- Bridges two upright cheeks on a tilting rotor and carries the motor on its upper face. Datum: the motor's axis; x across the cheeks, y along them.
- Cheeks: inner faces at x ±16.6 mm. Each has two M2 clearance holes, at y ±5 mm and all at one height.
- Motor: base 28.5 mm across, four M3 threads on its centre lines, two at x ±8 and two at y ±9.5 mm.
- Its three leads, 2.4 mm thick, run flat along the underside between x −7.2 and 0.4 mm. A clip holds them, with an M2 screw at x −13.5, y 0.
- Thrust 17 N, torque up to 0.25 N m, steady vibration.
- Mass here loads the tilt drive. 3,000 a year.

Everything fastens to this plate from a different side, so threads set its thickness. The cheek screws enter the edges, and 4 mm leaves 1 mm of metal above and below an M2 thread. The threads are 7 mm deep and pass between the other holes.

It is laser-cut from 6061-T6 to 33.2 × 32 mm, then drilled, countersunk and tapped in a jig. The width is the distance between the cheeks, so the screws pull them onto square edges.

The motor's leads cross three of its screws. All four holes are therefore countersunk from below, and the heads lie flush. The clip has a tapped hole of its own near the edge.

Four 6.4 mm holes toward the corners save 1.4 g where little load passes. There is also a 7 mm hole in the middle, and the corners are rounded to 4 mm.

The part in CadQuery (millimetres):

```python
"""Motor plate."""

import cadquery as cq

M2_TAP_DRILL = 1.6
CLIP_SCREW_X = -13.5
CHEEK_X = 16.6
PLATE_L = 32
PLATE_T = 4
CHEEK_SCREW_Y = 5
PLATE_TAP, PLATE_TAP_DRILL, MOTOR_CLEAR_D, MOTOR_SINK_D = 7, 8.2, 3.2, 6.8
MOTOR_HOLES = [(8, 0), (-8, 0), (0, 9.5), (0, -9.5)]  # 16 x 19 motor pattern, M3

part = (
    cq.Workplane("XY")
    .box(2 * CHEEK_X, PLATE_L, PLATE_T, centered=(True, True, False))
    .edges("|Z")
    .fillet(4)
    .faces(">Z")
    .workplane(origin=(0, 0, 0))
    .hole(7)
    .faces(">Z")
    .workplane(origin=(0, 0, 0))
    .rarray(20, 21.5, 2, 2)
    .hole(6.4)
    .faces("<Z")
    .workplane(origin=(0, 0, 0))
    .pushPoints(MOTOR_HOLES)
    .cskHole(MOTOR_CLEAR_D, MOTOR_SINK_D, 90)
)

for side in ("<X", ">X"):
    part = (
        part.faces(side)
        .workplane(origin=(0, 0, PLATE_T / 2))
        .pushPoints([(-CHEEK_SCREW_Y, 0), (CHEEK_SCREW_Y, 0)])
        .cboreHole(M2_TAP_DRILL, 2, PLATE_TAP, PLATE_TAP_DRILL)
    )

result = (
    part.faces(">Z")
    .workplane(origin=(0, 0, 0))
    .pushPoints([(CLIP_SCREW_X, 0)])
    .hole(2)
)
```
